Under a robot's turning column, a 3.4 kg steel slide moves on an arc round the axis. It needs a track to rest on. Radii are from the axis, angles from the track's middle.

- The column offers four M10 threads in a downward face: at 241 mm radius, ±50°, and at 216 mm, ±86°.
- The slide lies on top. Two shoulder screws hang from it through the track, at 205 mm radius and 18° to each side of the slide's middle. Their shoulders are 16 mm thick and 16 mm long.
- Travel is ±31°, and up to 16° more in a crash. The track must not stop it.
- A steel tube lies on the track near each end, held by an M6 screw from above at 214 mm radius, ±78.4°.
- Crash forces go into the column, not the track. The slide reaches out to 227 mm radius, and 25° to each side of its middle. Near each end of its travel a cast cheek of the column, at 229 mm and from ±44° on, is there for it to lean on.
- A fixed lug passes inside at 180 mm radius.
- 1,200 a year.

The track is meant to carry little more than the slide's weight, about 33 N, so its shape follows from the travel and the fixings. It is laser-cut from 15 mm C45 plate and zinc plated. Against the 16 mm shoulders, 15 mm leaves 1 mm of play for the slide to run free.

The slot is 16.4 mm wide and runs to ±65°, the sum of 31° of travel, 18° to the screw and 16° for a crash. So the screws never reach its ends.

Near its ends the slot is wider. In a hard stop, lug and tube together push the slide outward, with some 50 kN as the tube starts to fold. The cheek is 2 mm away, and in a slot of even width the screws would have only 0.2 mm of play, so they would bear on the track first, and could bend or break. So the slot's outer edge moves out from 213.2 to 216 mm radius, but only from ±45° to the slot's ends, with a slope leading out to it from ±40°. The leading screw is at 49° when the slide meets the tube, and then has 3 mm of play outward, 1 mm more than the gap to allow for the casting. The 24 mm heads still span the slot, there 19.2 mm wide.

Further in, the slot stays narrow. The lug pushes the slide inside its screws and so swings its front end outward. With 3 mm of play it would run into the end of the cheek, which it reaches with the leading screw at 37°.

The band spans 182 to 236 mm radius and ±90°. Its inner edge clears the lug by 2 mm. Two ears carry it out to the threads at 241 mm, and the other two fixings lie in the band itself, past the ends of the slot. All four holes are 11 mm. Two M6 threads hold the tubes, so slide, tubes and track can be put together on the bench and screwed up as one.

The model, in FreeCAD:

```python
"""Stop guide."""

import math
import FreeCAD as App
import Part
from FreeCAD import Vector

A1_TRAVEL = 185
CLEAR = {3: 3.4, 4: 4.5, 5: 5.5, 6: 6.6, 8: 9, 10: 11, 12: 13.5, 16: 17.5, 20: 22}
OVERRUN = 2  # degrees from the end of the column's range to its stop
STOP_R = 205
STOP_GUIDE_T = 15
STOP_PLAY, STOP_PIN_ANGLE = 0.4, 18
SLOT_SHIFT, SLOT_SLOPE = 2.8, (40, 45)  # how far the slot's outer edge moves out near its ends, and the angles between which it does so
STOP_PIN = (16, 16)
STOP_LUG = (166, 178, 16)
TRAILER, TRAILER_TOOTH, STOP_GUIDE = (183, 227, 25), (166, 190, 8), (182, 236, 90)  # inner radius, outer radius and half angle of each, as for the lug above
TRAIL = A1_TRAVEL + OVERRUN - 180 + STOP_LUG[2] + TRAILER_TOOTH[2]
CRUSH_SCREW = 66
CRUSH_ANGLE = 16
STOP_PAD, CRUSH_SKEW = (20, 15), 6  # nose and height of the pad on each tube, which lies square to the stop at mid-stroke


def polar(r, angle):
    return Vector(r * math.cos(math.radians(angle)), r * math.sin(math.radians(angle)), 0)


PZ = Vector(0, 0, 1)


def arc(r, a0, a1, centre=Vector()):
    return Part.Arc(*[centre + polar(r, a) for a in (a0, (a0 + a1) / 2, a1)]).toShape()


def plate(edges):
    """Extrudes a closed outline to the guide's thickness."""
    return Part.Face(Part.Wire(edges)).extrude(PZ * STOP_GUIDE_T)


def sector(r0, r1, half):
    return plate([
        arc(r1, -half, half),
        Part.makeLine(polar(r1, half), polar(r0, half)),
        arc(r0, half, -half),
        Part.makeLine(polar(r0, -half), polar(r1, -half)),
    ])


def drill(d, spot):
    return Part.makeCylinder(d / 2, STOP_GUIDE_T + 2, spot - PZ, PZ)


PAD_ANGLE, CRUSH_START = TRAIL + TRAILER[2], STOP_PAD[1] - (STOP_R - STOP_PAD[0] / 2) * math.tan(math.radians(CRUSH_SKEW))
GUIDE_EARS = (241, 50)
GUIDE_SCREWS = [polar(r, s * a) for r, a in (GUIDE_EARS, (216, 86)) for s in (-1, 1)]
TUBE_SCREWS = [App.Rotation(PZ, s * (PAD_ANGLE + CRUSH_SKEW)).multVec(Vector(STOP_R, s * (CRUSH_START + CRUSH_SCREW), 0)) for s in (-1, 1)]

# Ring sector with an ear for each outer fixing screw
ear_w, ear_h, ear_angle = 38, 22, 65
r0, r1 = GUIDE_EARS[0] - ear_h / 2, GUIDE_EARS[0] + ear_h / 2
w0 = ear_w / 2
w1 = w0 - ear_h / math.tan(math.radians(ear_angle))
ear = Part.Face(Part.makePolygon([Vector(r0, -w0, 0), Vector(r1, -w1, 0), Vector(r1, w1, 0), Vector(r0, w0, 0), Vector(r0, -w0, 0)])).extrude(PZ * STOP_GUIDE_T)
ears = [ear.rotated(Vector(), PZ, s * GUIDE_EARS[1]) for s in (-1, 1)]
guide = sector(*STOP_GUIDE).multiFuse(ears).removeSplitter()
corners = [e for e in guide.Edges if len(e.Vertexes) == 2 and abs(e.BoundBox.ZLength - STOP_GUIDE_T) < 0.01]
guide = guide.makeFillet(6, corners)

# Slot: in a hard stop the slide meets the column's cheek before its screws meet the track
reach = TRAIL + STOP_PIN_ANGLE + CRUSH_ANGLE
slot_r = (STOP_PIN[0] + STOP_PLAY) / 2
inner, outer = STOP_R - slot_r, STOP_R + slot_r
meet = math.degrees(math.acos(SLOT_SHIFT / 2 / slot_r))  # where the two round ends cross


def slot_end(s):
    """The slot's edges at one end, from its outer edge round to its inner edge."""
    return [
        Part.makeLine(polar(outer, s * SLOT_SLOPE[0]), polar(outer + SLOT_SHIFT, s * SLOT_SLOPE[1])),
        arc(outer + SLOT_SHIFT, s * SLOT_SLOPE[1], s * reach),
        arc(slot_r, s * reach, s * (reach + 180 - meet), polar(STOP_R + SLOT_SHIFT, s * reach)),
        arc(slot_r, s * (reach + meet), s * (reach + 180), polar(STOP_R, s * reach)),
    ]


slot = [arc(outer, -SLOT_SLOPE[0], SLOT_SLOPE[0])]  # further in, the slot stays narrow
slot += slot_end(1)
slot += [arc(inner, reach, -reach)]
slot += slot_end(-1)[::-1]
guide = guide.cut(plate(slot))

# Fixing screws, and tube screws with the thread drawn at its major diameter
for spot in GUIDE_SCREWS:
    guide = guide.cut(drill(CLEAR[10], spot))
for spot in TUBE_SCREWS:
    guide = guide.cut(drill(6, spot))

result = guide
Part.show(result)
```
